This piece joins a motor to the shoulder reducer of a robot arm and centres both in the turret. Heights run from the turret's seat, toward the reducer.

- Turret: an 86 mm bore below the seat, and twelve M5 threads on a 102 mm circle. Their screws also pass through the reducer's flange.
- Motor: its face is at height 0. It has a 50 mm pilot 2.5 mm high, and four M5 screws from behind on a 70 mm circle. Its body, 79 mm across the corners, fills the turret's bore.
- Reducer: its back is at height 10, 112 mm across. A ring-shaped spigot, 84 mm outside, 79 inside and 2.5 high, points at the motor.

The reducer's reaction reaches 395 N m. Its grease must not escape along the joint. Quantity: 1,200 a year.

Every fit here is round and on one axis, so I turn the piece from aluminium 6061-T6.

A collar 3 mm long and 85.97 mm across centres it in the turret; bored to 81 mm, it clears the motor's corners. The disc above is 112 mm across and 10 mm thick, as the two faces demand. A 50.03 mm bore takes the motor's pilot, and a recess of 84.03 mm the reducer's spigot. The recess is 3 mm deep, so the spigot can't touch bottom. That leaves a 7 mm floor for the motor's M5 threads.

The 395 N m passes through the twelve long screws: 395 / 0.051 / 12 = 645 N each, carried by friction between the clamped faces.

A groove 3 mm wide and 1.5 mm deep lies between recess and screws. It squeezes a 2 mm O-ring by a quarter and holds the grease on the reducer's side. On the motor's side grease could still creep past the pilot and down the four M5 threads, which run through the floor. So the motor's face gets a film of liquid gasket, and its screws go in with thread lock, which seals them too.

The part in OpenSCAD (millimetres):

```openscad
// Motor adapter.

$fn = 192;
eps = 0.01;

LEAD = 0.5;  // lead-in chamfer
CLEAR_5 = 5.5;

SERVO_PILOT = 50;
SERVO_CIRCLE = 70;
SERVO_SCREW = 5;
SERVO_SCREWS = 4;

J2_OD = 112;
J2_CIRCLE = 102;
J2_SCREWS = 12;
J2_SPIGOT = [84, 2.5];  // on the back of the J2 unit, which centres it on the motor: outside, height
SEAT_PLAY = 0.03;
ADAPTER_THICK = 10;
ADAPTER_PILOT = 86;
PILOT_HEIGHT = 3;

ADAPTER_FLOOR = ADAPTER_THICK - J2_SPIGOT[1] - LEAD;
ADAPTER_GROOVE = [87.4, 93.4, 1.5];  // inside, outside, depth

// The half section, counterclockwise from the foot of the pilot
ADAPTER = [
    [(ADAPTER_PILOT - SEAT_PLAY) / 2, -PILOT_HEIGHT],
    [(ADAPTER_PILOT - SEAT_PLAY) / 2, 0],
    [J2_OD / 2, 0],
    [J2_OD / 2, ADAPTER_THICK],
    [(J2_SPIGOT[0] + SEAT_PLAY) / 2, ADAPTER_THICK],
    [(J2_SPIGOT[0] + SEAT_PLAY) / 2, ADAPTER_FLOOR],
    [(SERVO_PILOT + SEAT_PLAY) / 2, ADAPTER_FLOOR],
    [(SERVO_PILOT + SEAT_PLAY) / 2, 0],
    [(ADAPTER_PILOT - 5) / 2, 0],
    [(ADAPTER_PILOT - 5) / 2, -PILOT_HEIGHT],
];

function unit(v) = v / norm(v);

// The closed half section of a turned piece, with a lead-in on every outer corner.
function eased(ring) = let (n = len(ring)) [
    for (i = [0 : n - 1])
        let (
            p = ring[i],
            u = unit(p - ring[(i + n - 1) % n]),
            v = unit(ring[(i + 1) % n] - p)
        )
        each (cross(u, v) > 0.5 ? [p - LEAD * u, p + LEAD * v] : [p])
];

module polar(circle, count, start = 0) {
    for (k = [0 : count - 1])
        rotate([0, 0, start + 360 * k / count])
            translate([circle / 2, 0, 0])
                children();
}

module groove(inner, outer, depth) {
    translate([0, 0, ADAPTER_THICK - depth])
        linear_extrude(depth + eps)
            difference() {
                circle(d = outer);
                circle(d = inner);
            }
}

difference() {
    rotate_extrude()
        polygon(eased(ADAPTER));

    groove(ADAPTER_GROOVE[0], ADAPTER_GROOVE[1], ADAPTER_GROOVE[2]);

    // reducer
    polar(J2_CIRCLE, J2_SCREWS)
        translate([0, 0, -1])
            cylinder(d = CLEAR_5, h = ADAPTER_THICK + 2);

    // motor
    polar(SERVO_CIRCLE, SERVO_SCREWS, 45)
        translate([0, 0, -1])
            cylinder(d = SERVO_SCREW, h = ADAPTER_FLOOR + 2);
}
```
